A solenoid that gives short pulls of up to 445 N needs a magnetic path round its coil, from a flat pole plate at the mouth to a fixed core at the far end, and this part provides it and anchors the solenoid; 10,000 a year. The coil is 33.2 mm across and 54 long, its plunger and core are 20 across, and an M4 screw holds the core on the axis. Two steel plates, 2.5 thick and 34 apart, lie on either side with slots centred 21 mm each side of the axis, at 13 and 39 from the mouth, 10.2 × 3.3 in one plate and 10.3 × 3.6 in the other, longer along the axis; the leads leave on the left, 38 from the mouth, by a grommet for a 7 mm hole in a 3 mm wall.

Low-carbon steel carries flux well and bends easily, so this is a U of 3 mm DC01, stamped, folded and zinc plated. The strip is 34 mm wide and fills the space between the plates. Inside, the U is 39 wide and 54 deep, which leaves 2.9 beside the coil.

Eight tabs, 10 wide and chamfered, enter the slots and end flush with the plates' outer faces, so no screws are needed there. If the four tabs in the tighter slots take all 445 N, shear is 445 / (4 × 30) = 3.7 N/mm². The floor, with its 4.3 mm screw hole, works harder: taken as hinged at the legs, 445 × 42 / 4 over 44.6 mm³ gives 105 N/mm². The stiff corners lower that.

The two legs offer about 200 mm² of steel against the plunger's 314, so they saturate first. That keeps the yoke slim, and the pull must be proved by test.

The model, in build123d:

```python
"""Yoke. Y runs along the coil's axis; the mouth is at Y = 53, not at 0."""

from math import radians, tan
from build123d import *

CUT = Mode.SUBTRACT
ON_PLANE = (Align.CENTER, Align.CENTER, Align.MIN)
SIDES = (-1, 1)
FINE_DRAFT = 0.5
PLATE_THICK, REAR_PLATE_D, FRONT_PLATE_D = 2.5, 55.5, 92
FRAME_D = (REAR_PLATE_D + PLATE_THICK, FRONT_PLATE_D)
COIL_Y = (53, 107)
YOKE_THICK = 3
YOKE_INSIDE = 39
YOKE_TAB = 10
YOKE_TAB_Y = (66, 92)
TAB_LEAD = 1
LEAD_Y = 91
GROMMET = (4.5, 7, 9)
CORE_SCREW_HOLE = 4.3


def around(middle, size):
    return middle - size / 2, middle + size / 2


def both(half):
    return -half, half


def sided(side, span):
    return side * span[0], side * span[1]


def lean(depth, draft=FINE_DRAFT):
    return depth * tan(radians(draft))


def block(x, y, z, draft=0, mode=Mode.ADD):
    """A rectangle x by y at z[0], extruded to z[1]; it narrows on the way by the draft."""
    by = lean(abs(z[1] - z[0]), draft)
    plane = Plane((sum(x) / 2, sum(y) / 2, z[0]), x_dir=(1, 0, 0), z_dir=(0, -1 if z[1] > z[0] else 1, 0))
    w, h = abs(x[1] - x[0]), abs(y[1] - y[0])
    with Locations(plane):
        Wedge(w, abs(z[1] - z[0]), h, by, by, w - by, h - by, align=(Align.CENTER, Align.MIN, Align.CENTER), mode=mode)


def cross_round(start, way, diameter, length, mode=CUT):
    with Locations(Plane(start, z_dir=way)):
        Cylinder(diameter / 2, length, align=ON_PLANE, mode=mode)


def bent_strip(plane, inside, outside, radius, thick):
    """The edge view of a bent strip, from the corners of its inner and its outer face."""
    with BuildSketch(plane) as strip:
        with BuildLine():
            FilletPolyline(*inside, radius=radius)
            FilletPolyline(*outside, radius=radius + thick)
            Line(inside[-1], outside[0])
            Line(outside[-1], inside[0])
        make_face()
    return strip.sketch


YOKE_HALF = (FRAME_D[1] - FRAME_D[0]) / 2


def tab_ends(part, through):
    levels = part.edges().filter_by(through).group_by(Axis.Z)
    return levels[0] + levels[-1]


half, t, (mouth, floor) = YOKE_INSIDE / 2, YOKE_THICK, COIL_Y
inside = [(-half, mouth), (-half, floor), (half, floor), (half, mouth)]
outside = [(half + t, mouth), (half + t, floor + t), (-half - t, floor + t), (-half - t, mouth)]
with BuildPart() as yoke:
    extrude(bent_strip(Plane.XY, inside, outside, t, t), YOKE_HALF, both=True)
    for side in SIDES:
        for y in YOKE_TAB_Y:
            block(sided(side, (half, half + t)), around(y, YOKE_TAB), both(YOKE_HALF + PLATE_THICK))
    chamfer(tab_ends(yoke, Axis.X), TAB_LEAD)
    cross_round((0, floor, 0), (0, 1, 0), CORE_SCREW_HOLE, t)
    cross_round((0, LEAD_Y, 0), (-1, 0, 0), GROMMET[1], YOKE_INSIDE)

result = yoke.part
```
